One lengthwise brace, 200 a year, keeps the end frames of a welding table upright. Its centre is the datum: the end frames' cross tubes have inner faces at ±1,035 mm, less a 10 mm end plate at each end. Halfway along it drops over another cross tube, 63.5 mm wide and on the same axis height, which reaches 11.75 mm above that axis. A sleeve of 17.2 mm outside diameter stands in the crossing with its top at 29.65 mm, and an upright M10 bolt pulls the brace down on it with 20 kN. A 100 kg person may stand anywhere along the brace. Four 16 mm holes in its top, at ±261 and ±812 mm, are for a shelf.

The brace is square S235 tube of 63.5 mm with a 2.1 mm wall, sawn to 2,050.1 mm. With a person halfway between the crossing and an end, it bends at about 25 N/mm² (FL/4 on some 10,000 mm³).

At the crossing it is notched from below, 43.5 mm deep and 65 mm wide, so it can be lowered over the cross tube. Only the upper 20 mm remains, but this section rests on the cross tube and doesn't have to span.

The wall thickness also suits the joint: the underside of the top wall lies at 29.65 mm, right on the sleeve, so the bolt clamps a single wall against the sleeve's end. Its hole is 11 mm.

The top wall also has four 16 mm holes, at ±261 and ±812 mm.

The model, in CadQuery:

```python
"""Long stretcher."""

import cadquery as cq

IN = 25.4
LENGTH = 96 * IN
PLATE = 10  # thickness of the end plates
BAY = 12 * IN  # the end frames' axes stand half of this inside the table's ends
TUBE, WALL, TUBE_R = 2.5 * IN, 2.1, 3  # square tube
BOLT_HOLE = 11
LAP_W = TUBE + 1.5  # notches of the lapped crossing, with room for the tube's tolerance and coat
LAP_DEPTH = 20  # of the notch in the cross tube, which carries the crossing and so has the shallower one
SHELF_HOLE = 16
SHELF_X = (-812, -261, 261, 812)
LEG_X = (LENGTH - BAY) / 2
LONG_L = 2 * (LEG_X - PLATE) - TUBE
LAP_Z = TUBE / 2 - LAP_DEPTH  # where the two notches' floors meet, above the stretchers' axes


def square_tube(length):
    bore = TUBE - 2 * WALL
    outer = cq.Workplane("XY").box(length, TUBE, TUBE).edges("|X").fillet(TUBE_R)
    inner = cq.Workplane("XY").box(length, bore, bore).edges("|X").fillet(TUBE_R - WALL)
    return outer.cut(inner)


notch = cq.Workplane("XY").box(LAP_W, TUBE, TUBE).translate((0, 0, LAP_Z - TUBE / 2))

stretcher = (
    square_tube(LONG_L)
    .cut(notch)
    .faces(">Z")
    .workplane(origin=(0, 0, TUBE / 2))
    .hole(BOLT_HOLE)
    .faces(">Z")
    .workplane(origin=(0, 0, TUBE / 2))
    .pushPoints([(x, 0) for x in SHELF_X])
    .hole(SHELF_HOLE, 2 * WALL)
)

result = stretcher
```
